This part holds the drive of a robot track on its carriage and lets the fitter set the pinion's mesh. All positions are from the pinion's upright axis, with x pointing away from the rack.

The right-angle reducer stands on top. Its head is 90 square, with a 70 mm pilot that passes down through the part, and four M6 threads on a 100 circle. Its input and the motor lie along +x, 80 wide. The carriage has M8 threads at x = -36, 30, 74 and 116, y = 60 to either side. Its hole round the pilot is 84 wide. A fixed block beyond x = 180 carries two push screws at y = 40 to either side, 10 above the carriage, and an M8 pull screw at y = 0, 8 above it.

The part must move along x, at least 5 back, to free the pinion. The teeth push with 5,670 N along y, 2,190 N along x and 2,010 N along the axis. 120 a year.

The plate must slide when loose and stay put when clamped. It is a 16 mm S235 plate, 192 x 150, held by eight M8 screws in slots that allow 8 each way along x. The pilot meets the edge of the carriage's hole after 7, which is still more than the 5 needed. At about 25 kN a screw and a friction of 0.12, they hold 24 kN against a level tooth force of 6.1 kN. The 2 kN along the axis eases their 200 kN of clamping by only 1%. The slots lie 60 off the axis, outside the head and the motor, so a key reaches every screw from above.

The reducer is centred by a 70 mm bore with a 0.5 lead-in. Its four screws come from below, with their heads sunk so that the plate lies flat on the carriage.

The end face at x = 134 is the anvil for the push screws, with the pull screw's M8 thread, 24 deep, at mid-thickness. The plate is milled from flat bar. The underside is milled first. The plate then rests on it while seat and bore are cut in one holding, which keeps the pinion square to the carriage.

The model, in CadQuery:

```python
"""Reducer plate."""

import math
import cadquery as cq

MOUNT_FROM, MOUNT_TO, MOUNT_L, MOUNT_T = -58, 134, 150, 16
MOUNT_SLOT_XS, MOUNT_SLOT_Y, MESH_PLAY = (-36, 30, 74, 116), 60, 8  # drawn back by 5, the pinion clears the rack by 1
NOSE_D = 70
HEAD_PCD = 100
METRIC = {
    6: {"pitch": 1, "clearance": 6.6, "head": 10},
    8: {"pitch": 1.25, "clearance": 9, "head": 13},
}


def pair(offset, middle=0):
    return (middle - offset, middle + offset)


def grid(xs, ys):
    return [(x, y) for x in xs for y in ys]


def square(pcd):
    return pair(pcd / 2 / math.sqrt(2))


def counterbored(m):
    return METRIC[m]["clearance"], METRIC[m]["head"] + 1, m + 1


def tapped_blind(m, depth):
    pitch = METRIC[m]["pitch"]
    return round(m - pitch + 0.01, 1), m, depth, math.ceil(depth + 2 * pitch)


LEAD_IN = 0.5

mount = (
    cq.Workplane("XY")
    .moveTo((MOUNT_FROM + MOUNT_TO) / 2, 0)
    .rect(MOUNT_TO - MOUNT_FROM, MOUNT_L)
    .extrude(MOUNT_T)
    .faces(">Z")
    .workplane(origin=(0, 0, MOUNT_T))
    .pushPoints(grid(MOUNT_SLOT_XS, pair(MOUNT_SLOT_Y)))
    .slot2D(2 * MESH_PLAY + METRIC[8]["clearance"], METRIC[8]["clearance"])
    .cutThruAll()
    # 70 H7 for the reducer's pilot
    .faces(">Z")
    .workplane(origin=(0, 0, MOUNT_T))
    .cskHole(NOSE_D, NOSE_D + 2 * LEAD_IN, 90)
    .faces("<Z")
    .workplane(origin=(0, 0, 0))
    .pushPoints(grid(square(HEAD_PCD), square(HEAD_PCD)))
    .cboreHole(*counterbored(6))
    .faces(">X")
    .workplane(origin=(MOUNT_TO, 0, MOUNT_T / 2))
    .cboreHole(*tapped_blind(8, 24))
)

result = mount
```
